A quarter-turn knob latches the glass door of a culture chamber. This part sits in the pane, guides the knob's stem and limits its turn.

- The datum is the pane's outer face, at the axis of its 18.5 mm hole. The pane is 5 mm thick and its straight edge is 38 mm left of the axis.
- The knob's 8 mm stem ends 11.3 mm behind the datum, with a 12 mm washer on it.
- The knob's underside turns 2.3 mm in front of the datum. It carries a 3 mm peg, 2 mm long, at 20 mm radius. The peg moves from the right of the axis to below it, 90°, and must stop at both ends under 0.8 N·m.
- Damp gas must not leak round stem or hole, and the part must not turn with the knob.
- Behind the pane, the chamber's mouth ends 18 mm left of the axis.
- 37 °C and 90 % humidity, ethanol, 180 °C dry heat.
- Quantity: 1,500 yearly.

PPS with 40 % glass fibre stands 180 °C, damp and ethanol, and injection moulding forms bearing, thread and stop in one piece.

The plate is 2 mm thick, which leaves the knob 0.3 mm of play. An arc slot, 3.4 mm wide at 20 mm radius, takes the peg and ends after 90°. At the stop the peg presses with 800 / 20 = 40 N, or 40 / (3 × 1.7) = 8 MPa on the slot's end.

An 11 mm spigot with an M16 × 1.5 thread passes through the glass and takes a locknut behind it. Its first 5 mm are plain, so a 1.5 mm O-ring can seal against the hole: the 1.25 mm gap squeezes it by 17 %. A second O-ring seals the stem in a 10.5 mm seat at the spigot's end, squeezed as much. A 20° lead-in helps it enter, and the stem's washer keeps it there.

A lip, 46 mm long and 3 mm deep, hooks round the pane's edge with 0.3 mm of play, to stop the plate from turning. It reaches 23 mm both below and above the axis, so at either stop the plate turns only 0.7° before the lip touches and holds with 800 / 23 = 35 N. A lip that reached only 5 mm above the axis would let the plate turn 3° at the open stop, which lifts the lip's end to 7 mm above the axis, and then further, as 800 / 7 = 114 N squashes the O-ring round the spigot. The plate's upper left corner has a radius of 15 mm, so its left edge is straight up to 23.5 mm above the axis and carries the whole lip.

CAD program (CadQuery, mm):

```python
"""Latch plate."""

from math import cos, radians, sin, tan
import cadquery as cq

ROOM_W = 560
GLASS_LAP = 20
KNOB_X = -262
KNOB_TURN = 90
PLATE_T, SPIGOT_L, STEM_D, PEG_R, PLAY = 2, 11, 8, 20, 0.3
RING_SEAT_D = 10.5
RING_SEAT_L = 2.3
LEAD_SLOPE = tan(radians(20))
STEM_LEAD = 0.9
PEG_SLOT_W = 3.4


def polar(r, angle):
    return r * cos(radians(angle)), r * sin(radians(angle))


left = -ROOM_W / 2 - GLASS_LAP - KNOB_X - PLAY - PLATE_T
corners = {(left, -28.5): 4, (28.5, -28.5): 27, (28.5, 38.5): 2, (left, 38.5): 15}
plate = cq.Workplane("XY").polyline(list(corners)).close().extrude(PLATE_T)
for (x, y), radius in corners.items():
    plate = plate.edges(cq.selectors.NearestToPointSelector((x, y, PLATE_T / 2))).fillet(radius)

inner, outer = PEG_R - PEG_SLOT_W / 2, PEG_R + PEG_SLOT_W / 2
peg_slot = (
    cq.Workplane("XY")
    .moveTo(*polar(outer, -KNOB_TURN))
    .threePointArc(polar(outer, -KNOB_TURN / 2), polar(outer, 0))
    .tangentArcPoint(polar(inner, 0), relative=False)
    .threePointArc(polar(inner, -KNOB_TURN / 2), polar(inner, -KNOB_TURN))
    .tangentArcPoint(polar(outer, -KNOB_TURN), relative=False)
    .close()
    .extrude(PLATE_T)
)

# a lip over the glass's edge, as long above the axis as below, to keep it from turning either way
lip = cq.Workplane("XY", origin=(left + PLATE_T / 2, 0, -3)).box(
    PLATE_T, 46, 3, centered=(True, True, False)
)
spigot = cq.Workplane("XY").circle(16 / 2).extrude(-SPIGOT_L)  # M16 x 1.5

stem_bore = (
    cq.Workplane("XZ")
    .polyline([
        (0, -SPIGOT_L),
        ((STEM_D + 0.2) / 2, -SPIGOT_L),
        ((STEM_D + 0.45) / 2, PLATE_T),
        (0, PLATE_T),
    ])
    .close()
    .revolve(360, (0, 0), (0, 1))
)

# seat of the O-ring, its lower mouth widened for pushing the ring in
ring_seat = (
    cq.Workplane("XZ")
    .polyline([
        (0, -SPIGOT_L),
        (RING_SEAT_D / 2 + STEM_LEAD * LEAD_SLOPE, -SPIGOT_L),
        (RING_SEAT_D / 2, STEM_LEAD - SPIGOT_L),
        (RING_SEAT_D / 2, RING_SEAT_L - SPIGOT_L),
        (0, RING_SEAT_L - SPIGOT_L),
    ])
    .close()
    .revolve(360, (0, 0), (0, 1))
)

result = plate.cut(peg_slot).union(lip).union(spigot).cut(stem_bore).cut(ring_seat)
```
